- Holds both antennas at a quadcopter's tail. Datum: craft centre, height from the body's floor; the roof is at 30 mm.
- Mounts on two 6 mm standoffs between floor and roof, at x = ±21, y = -188.5. No other fixing points.
- Video antenna: SMA socket at (0, -207.5, 30), leaning back 18°. Flange 17 × 6 mm, two 2.2 mm tapping screws 12.2 mm apart, a 4.2 mm tail below. The antenna on it reaches 177 mm from the flange's seat and weighs 18 g.
- Control antenna: a dipole lying crosswise at y = -216, height 8.8 mm. Its soft hub is 5 mm thick and 42 mm long, with 2 mm wires beyond. It should go in without tools and not slide sideways.
- Both coaxial leads run forward into the body.
- Outdoors, vibration, knocks. 600 a year.

Sleeves, a sloping pad, a hollow body and snap clips in one piece would need a complicated mould, and 600 a year won't pay for it. Printed PA12 needs no tool and is tough enough for clips and tapping screws.

Two sleeves, 11 mm outside with a 6.5 mm bore, slip over the standoffs. They are the full 30 mm high, so floor and roof trap the holder without a screw.

The top slopes at 18°, with a raised pad for the SMA flange. Two 1.7 mm pilot holes take its screws, and a 4.8 mm bore clears the socket's tail. The body is hollow and open underneath and in front, which leaves the leads their way forward.

The dipole snaps into two clips that open downward and back. Their seats are 4.7 mm for a 5 mm hub, so they squeeze it, and the 4 mm mouths keep it in. Outside each end of the hub the bore narrows to 2.4 mm: the wire passes, the hub can't.

The model, in FreeCAD:

```python
"""Tail holder. Drawn in place: z starts at the ground, 20 mm below the body's floor."""

import math
import FreeCAD as App
import Part
from FreeCAD import Vector

PLATE_T, ARM_T, BAY_H = 3, 10, 30
Z_LOWER = 4  # the craft stands on the heads of its arm bolts
Z_ARM = Z_LOWER + PLATE_T
Z_DECK = Z_ARM + ARM_T
Z_BAY = Z_DECK + PLATE_T
Z_TOP = Z_BAY + BAY_H
STANDOFF_D = 6
TAIL_POST = (21, -188.5)
MAST_Y, MAST_Z, MAST_TILT = -207.5, Z_TOP, 18
HOLDER_W, HOLDER_FRONT, HOLDER_BACK, HOLDER_Z, HOLDER_WALL = 44, -198, -219, Z_BAY + 7, 3
SLEEVE_D, SLEEVE_PLAY, HOLDER_HOLE_D, HOLDER_HOLE_X = 11, 0.5, 5, 15.5
HOLDER_PAD, HOLDER_PAD_H, HOLDER_COLLAR_D, HOLDER_SLIT, HOLDER_LIP = (19, 8.5), 1.5, 9.5, 0.6, 1
SMA_SCREWS = 12.2
SMA_TAIL_D = 4.2
DIPOLE_Y = -216
DIPOLE_Z = Z_BAY + 8.8
DIPOLE_WIRE_D = 2
DIPOLE_HUB = (5, 42)
CLIP_X, CLIP_W, CLIP_WALL, CLIP_L, CLIP_ANGLE = 19.4, 6, 1.4, 7, 45
CLIP_SEAT_D, CLIP_MOUTH, CLIP_LEAD_IN, CLIP_PLAY = 4.7, 4, 4.5, 0.2  # the seat squeezes the dipole's soft hub, and a slotted shoulder stops each of its ends


def outline(corners):
    """A face through corners (y, z, radius), on the YZ plane."""
    points = [Vector(0, c[0], c[1]) for c in corners]
    count = len(points)
    bends = []
    for i, (y, z, *radius) in enumerate(corners):
        point = points[i]
        if radius and radius[0]:
            r = radius[0]
            a = (points[i - 1] - point).normalize()
            b = (points[(i + 1) % count] - point).normalize()
            half = a.getAngle(b) / 2
            reach = r / math.tan(half)
            middle = point + (a + b).normalize() * (r / math.sin(half) - r)
            bends.append((point + a * reach, middle, point + b * reach))
        else:
            bends.append((point, None, point))
    edges = []
    for i, (start, middle, end) in enumerate(bends):
        if middle is not None:
            edges.append(Part.Arc(start, middle, end).toShape())
        edges.append(Part.LineSegment(end, bends[(i + 1) % count][0]).toShape())
    return Part.Face(Part.Wire(edges))


def slab(face, reach):
    """A face on the YZ plane, extruded by reach to each side."""
    return face.translated(Vector(-reach, 0, 0)).extrude(Vector(2 * reach, 0, 0))


def flipped(corners, sx, sy):
    return [(sx * x, sy * y, *rest) for x, y, *rest in corners]


def whole(half):
    """An outline from its right half."""
    return half + flipped([c for c in half if c[0]], -1, 1)[::-1]


def pair(x, y):
    return [(x, y), (-x, y)]


MAST = App.Placement(Vector(0, MAST_Y, MAST_Z), App.Rotation(Vector(1, 0, 0), MAST_TILT)).toMatrix()
CLIP = App.Placement(Vector(0, DIPOLE_Y, DIPOLE_Z), App.Rotation(Vector(1, 0, 0), -CLIP_ANGLE)).toMatrix()

roof = lambda y: MAST_Z + (y - MAST_Y) * math.tan(math.radians(MAST_TILT)) - HOLDER_PAD_H
side = [(HOLDER_FRONT, HOLDER_Z, 1), (HOLDER_FRONT, roof(HOLDER_FRONT), 1), (HOLDER_BACK + 2, roof(HOLDER_BACK + 2), 2), (HOLDER_BACK, HOLDER_Z + 9, 4), (HOLDER_BACK + 10, HOLDER_Z + 7, 1), (HOLDER_BACK + 12, HOLDER_Z, 1)]
room = [(HOLDER_FRONT + 1, HOLDER_Z - 1, 0), (HOLDER_FRONT + 1, MAST_Z - 7.5, 0), (HOLDER_BACK + 4, MAST_Z - 10.5, 1), (HOLDER_BACK + 4, HOLDER_Z - 1, 0)]
apron = [(HOLDER_BACK + 2, HOLDER_Z + 17, 0), (HOLDER_BACK - 4, DIPOLE_Z - 2.5, 0.6), (HOLDER_BACK - 2.5, DIPOLE_Z - 1.5, 0), (HOLDER_BACK + 5, HOLDER_Z + 9, 0)]  # both faces run on into the body
seat, jaw, shoulder = CLIP_SEAT_D / 2, CLIP_SEAT_D / 2 + CLIP_WALL, DIPOLE_HUB[1] / 2 + CLIP_PLAY
apron_x = CLIP_X - CLIP_W / 2 - 1

holder = slab(outline(side), HOLDER_W / 2)
holder = holder.fuse(slab(outline(apron), apron_x)).removeSplitter()
holder = holder.cut(slab(outline(room), HOLDER_HOLE_X - HOLDER_WALL - 1))  # way for the two coaxial leads
lip = Part.makeCylinder(HOLDER_LIP, 2 * apron_x, Vector(-apron_x, apron[1][0] + HOLDER_LIP / 2, apron[1][1] + HOLDER_LIP), Vector(1, 0, 0))
holder = holder.fuse(lip).removeSplitter()

# the socket's pad, and a collar round each spare hole
pad_r = HOLDER_PAD[1] / 2
pad_x = HOLDER_PAD[0] / 2 - pad_r
pad_wire = Part.Wire([
    Part.LineSegment(Vector(-pad_x, -pad_r, 0), Vector(pad_x, -pad_r, 0)).toShape(),
    Part.Arc(Vector(pad_x, -pad_r, 0), Vector(pad_x + pad_r, 0, 0), Vector(pad_x, pad_r, 0)).toShape(),
    Part.LineSegment(Vector(pad_x, pad_r, 0), Vector(-pad_x, pad_r, 0)).toShape(),
    Part.Arc(Vector(-pad_x, pad_r, 0), Vector(-pad_x - pad_r, 0, 0), Vector(-pad_x, -pad_r, 0)).toShape(),
])
pads = [Part.Face(pad_wire).extrude(Vector(0, 0, -2 * HOLDER_PAD_H))]
for x, y in pair(HOLDER_HOLE_X, 0):
    pads.append(Part.makeCylinder(HOLDER_COLLAR_D / 2, 2 * HOLDER_PAD_H, Vector(x, y, -2 * HOLDER_PAD_H)))
for pad in pads:
    holder = holder.fuse(pad.transformed(MAST))
holder = holder.removeSplitter()

for x, y in pair(*TAIL_POST):
    holder = holder.fuse(Part.makeCylinder(SLEEVE_D / 2, BAY_H, Vector(x, y, Z_BAY)))
web_l = TAIL_POST[1] - HOLDER_FRONT + 2
for x, y in pair(HOLDER_W / 2 - 2.5, (TAIL_POST[1] + HOLDER_FRONT) / 2 - 1):
    holder = holder.fuse(Part.makeBox(5, web_l, Z_TOP - HOLDER_Z - 1, Vector(x - 2.5, y - web_l / 2, HOLDER_Z)))
holder = holder.removeSplitter()
for x, y in pair(*TAIL_POST):
    holder = holder.cut(Part.makeCylinder((STANDOFF_D + SLEEVE_PLAY) / 2, BAY_H, Vector(x, y, Z_BAY)))

for x, y in pair(CLIP_X, 0):  # two clips for the dipole
    clip = Part.makeBox(CLIP_W, 2 * jaw, CLIP_LEAD_IN + CLIP_L + 2, Vector(x - CLIP_W / 2, y - jaw, -CLIP_LEAD_IN))
    holder = holder.fuse(clip.transformed(CLIP))
holder = holder.removeSplitter()
for bore, mouth, reach in ((seat, CLIP_MOUTH / 2, shoulder), (DIPOLE_WIRE_D / 2 + CLIP_PLAY, DIPOLE_WIRE_D / 2 + CLIP_PLAY / 2, HOLDER_W)):
    channel = Part.makeCylinder(bore, 2 * reach, Vector(-reach, 0, 0), Vector(1, 0, 0))
    slot = slab(outline(whole([(mouth, 0), (mouth, -seat), (mouth + 0.8, -CLIP_LEAD_IN - 0.1)])), reach)
    holder = holder.cut(channel.transformed(CLIP)).cut(slot.transformed(CLIP))

cuts = [
    Part.makeCylinder(SMA_TAIL_D / 2 + 0.3, 12, Vector(0, 0, -12)),
    Part.makeBox(HOLDER_SLIT, 15, 12, Vector(-HOLDER_SLIT / 2, 0, -12)),
]
for x, y in pair(SMA_SCREWS / 2, 0):
    cuts.append(Part.makeCylinder(0.85, 12, Vector(x, y, -12)))
for x, y in pair(HOLDER_HOLE_X, 0):
    cuts.append(Part.makeCylinder(HOLDER_HOLE_D / 2, 9, Vector(x, y, -9)))
for tool in cuts:
    holder = holder.cut(tool.transformed(MAST))

result = holder.removeSplitter()
Part.show(result)
```
